Design the front housing of a small centrifugal pump. It collects the liquid, carries both hose connections and holds the front end of the impeller's spindle. The datum is the flat face of the rear cup's flange, on the pump axis, with forward positive.

- Cup flange: 71.2 mm across and 3 mm thick, with a 46.6 mm spigot rising 6 mm. The frame's nose behind it is 71.3 mm across and 3 mm long.
- Seal: O-ring 49 × 2.5 mm on the flange face.
- Four 3.5 mm screws on a 64 mm circle, at top, bottom and sides.
- Impeller: 40 mm across, turning anticlockwise seen from the front, reaching 28 mm forward at full float, with an open eye that widens from 15 mm at 17.5 mm to 27 mm at its front.
- Spindle: 5.9 mm, ending at 22.5 mm, with a tapered nose. Its 10 mm thrust washer must stop at 17.5 mm.
- Hoses: 22 mm bore, one on the axis, one straight up.

It sees 1.4 bar, liquid at up to 75 °C, 27 L/min and a 100 N push on the inlet. We need 20,000 a year.

Hot water, cleaners and 20,000 a year point to injection moulded PP-GF30, with walls of about 3 mm.

The O-ring lies against the outer wall of a groove 54 mm across and 1.85 mm deep. The flanges meet at 26% squeeze, so screw torque cannot overcrush it. Pressure lifts the casing with 2,290 mm² × 0.14 MPa = 320 N, or 80 N a screw. A skirt slips over the flange and the frame's nose to centre the casing.

Three 2 mm webs carry a hub in the inlet. Its socket is 6 mm across, and a 0.6 mm lead-in catches the spindle's nose when it arrives off centre. The hub's face stops the washer at 17.5 mm.

The inlet bore tapers from 15 to 14.4 mm, then widens to 23 mm ahead of the impeller. The chamber ceiling, at 29 mm, leaves 1 mm to the impeller at full float. The outlet's bore widens upward with 1° of draft, so a slide can draw it. A pocket cores out the thick web behind the outlet, outside the seal.

The model, in CadQuery:

```python
"""Casing."""

from math import radians, tan

import cadquery as cq

DRAFT, LONG_DRAFT = 1, 0.6
SCREW_HOLE = 3.9
SPOT_D = 7.2
SPOT_DEPTH = 0.5
CASING_AT, FLANGE_R, FLANGE_T, RIM_R, RIM_H, SCREW_CIRCLE_R = 33, 37.2, 3.5, 35.75, 7, 32
CHAMBER_R, CHAMBER_H, CHAMBER_DRAFT, CASING_WALL, DISC_R, DISC_H = 25, 32, 3, 3, 18, 0.5
HOSE_D, BAND_D, INLET_BORE, INLET_END, INLET_ROOT_R = 22, 22.5, 15, 63.5, 13
OUTLET_X, OUTLET_Z, OUTLET_TOP, OUTLET_D, OUTLET_BORE = 15, 15.5, 60.5, 21.5, 16.5
SLEEVE_L, BAND_FROM, BAND_TO = 19, 6.5, 12
THROAT_R, THROAT_Z, EYE_R, HUB_R, HUB_Z, SOCKET_DEPTH, SOCKET_LEAD, WEB_T = 7.2, 38, 11.5, 4.8, 17.5, 6, 0.6, 2  # inlet spider
GROOVE_R = 27
GROOVE_DEPTH = 1.85
SPINDLE_D = 5.9
SOCKET_PLAY = 0.1
BARREL_L = 27
HUB_TOP = HUB_Z + SOCKET_DEPTH + 1
SKIRT_Z = BARREL_L + 0.2 - CASING_AT
CHAMBER_ROOT_R = CHAMBER_R + (CHAMBER_H - FLANGE_T) * tan(radians(CHAMBER_DRAFT))
CASING_SCREWS = [(SCREW_CIRCLE_R, 0), (0, SCREW_CIRCLE_R), (-SCREW_CIRCLE_R, 0), (0, -SCREW_CIRCLE_R)]


def lean(depth, angle=LONG_DRAFT):
    return depth * tan(radians(angle))


def turned(*points, plane="XZ", origin=(0, 0, 0)):
    """A half section through (u, v) or (u, v, corner radius), revolved about the plane's v axis."""
    figure = cq.Sketch().polygon([p[:2] for p in points] + [points[0][:2]])
    for p in points:
        if len(p) == 3:
            corner = cq.selectors.NearestToPointSelector((p[0], p[1], 0))
            figure = figure.vertices(corner).fillet(p[2]).reset()
    return cq.Workplane(plane, origin=origin).placeSketch(figure).revolve(360, (0, 0, 0), (0, 1, 0))


def make_outlet_bore():
    return cq.Workplane(obj=cq.Solid.makeCone(
        OUTLET_BORE / 2 - lean(OUTLET_TOP, DRAFT), OUTLET_BORE / 2, OUTLET_TOP,
        cq.Vector(OUTLET_X, 0, OUTLET_Z), cq.Vector(0, 1, 0)))


def rim_r(z):
    return FLANGE_R + lean(z - SKIRT_Z)


def make_web_pocket():
    """Cores out the web behind the outlet, outside the seal."""
    return (
        cq.Workplane("XY")
        .center(OUTLET_X, SCREW_CIRCLE_R)
        .rect(OUTLET_BORE + 1, SCREW_CIRCLE_R + 5)
        .extrude(OUTLET_Z, taper=DRAFT)
        .intersect(turned((GROOVE_R + 1.5, 0), (RIM_R - 1, 0), (RIM_R - 1.2, OUTLET_Z), (GROOVE_R + 1.7, OUTLET_Z)))
        .cut(cq.Workplane("XZ", origin=(OUTLET_X, 0, OUTLET_Z)).circle(OUTLET_D / 2 - 0.5).extrude(-OUTLET_TOP))
    )


ceiling, face = CHAMBER_H - CASING_WALL, CHAMBER_H + DISC_H
room = [(CHAMBER_R - CASING_WALL, ceiling, 1.5), (CHAMBER_ROOT_R - CASING_WALL, GROOVE_DEPTH)]

socket_r = (SPINDLE_D + SOCKET_PLAY) / 2
spider = (
    cq.Workplane("XY", origin=(0, 0, THROAT_Z))
    .polarArray(EYE_R - 3, 90, 360, 3)
    .rect(EYE_R, WEB_T)
    .extrude(HUB_Z - THROAT_Z, taper=LONG_DRAFT)
    .intersect(turned((HUB_R - 1, HUB_Z + 1), (HUB_R + 0.5, HUB_Z + 1), (EYE_R + 1, ceiling + 1), (THROAT_R + 1, THROAT_Z),
                      (THROAT_R - 1, THROAT_Z), (HUB_R, HUB_TOP), (HUB_R - 1, HUB_TOP)))
    .union(turned((0, HUB_Z), (HUB_R - 0.2, HUB_Z), (HUB_R, HUB_TOP), (1.5, HUB_TOP + 2.5), (0, HUB_TOP + 2.5)))
    # the spindle's socket, with a lead-in
    .cut(cq.Workplane("XY", origin=(0, 0, HUB_Z)).circle(socket_r).extrude(SOCKET_DEPTH))
    .cut(cq.Workplane(obj=cq.Solid.makeCone(socket_r + SOCKET_LEAD, socket_r, 1.5 * SOCKET_LEAD, cq.Vector(0, 0, HUB_Z))))
)

# A web ties the outlet to the flange, out to the rim.
half, spread = OUTLET_D / 2, lean(OUTLET_Z - FLANGE_T, DRAFT)
steps = [(half, 0), (half, OUTLET_TOP - SLEEVE_L), (HOSE_D / 2, OUTLET_TOP - SLEEVE_L), (HOSE_D / 2, OUTLET_TOP - BAND_TO), (BAND_D / 2, OUTLET_TOP - BAND_TO),
         (BAND_D / 2, OUTLET_TOP - BAND_FROM), (HOSE_D / 2, OUTLET_TOP - BAND_FROM), (HOSE_D / 2, OUTLET_TOP, 0.5)]
outlet = (
    cq.Workplane("XZ")
    .polyline([(OUTLET_X - half, OUTLET_Z), (OUTLET_X - half - spread, FLANGE_T),
               (OUTLET_X + half + spread, FLANGE_T), (OUTLET_X + half, OUTLET_Z)])
    .close()
    .extrude(-OUTLET_TOP)
    .intersect(cq.Workplane(obj=cq.Solid.makeCone(rim_r(0), rim_r(CHAMBER_H), CHAMBER_H)))
    .union(turned((0, 0), *steps, (0, OUTLET_TOP), plane="XY", origin=(OUTLET_X, 0, OUTLET_Z)))
)

casing = (
    turned((0, 0), (RIM_R, 0), (RIM_R + 0.1, SKIRT_Z), (rim_r(SKIRT_Z), SKIRT_Z), (rim_r(RIM_H), RIM_H), (RIM_R + 0.2, RIM_H), (RIM_R, FLANGE_T),
           (CHAMBER_ROOT_R, FLANGE_T, 1.5), (CHAMBER_R, CHAMBER_H, 0.8), (DISC_R, CHAMBER_H), (DISC_R, face), (INLET_ROOT_R, face),
           (HOSE_D / 2 + lean(INLET_END - face - 5), face + 4, 12), (HOSE_D / 2, INLET_END - 1), (HOSE_D / 2 - 1, INLET_END), (0, INLET_END))
    .union(outlet)
    .cut(turned((0, 0), (0, INLET_END), (INLET_BORE / 2, INLET_END), (THROAT_R, THROAT_Z), (EYE_R, ceiling), *room,
                (GROOVE_R, GROOVE_DEPTH), (GROOVE_R, 0)))
    .cut(make_outlet_bore())
    .cut(make_web_pocket())
    .union(spider)
    .copyWorkplane(cq.Workplane("XY", origin=(0, 0, FLANGE_T + SPOT_DEPTH)))
    .pushPoints(CASING_SCREWS)
    .cboreHole(SCREW_HOLE, SPOT_D, 2 * SPOT_DEPTH, FLANGE_T + SPOT_DEPTH)
)

result = casing
```
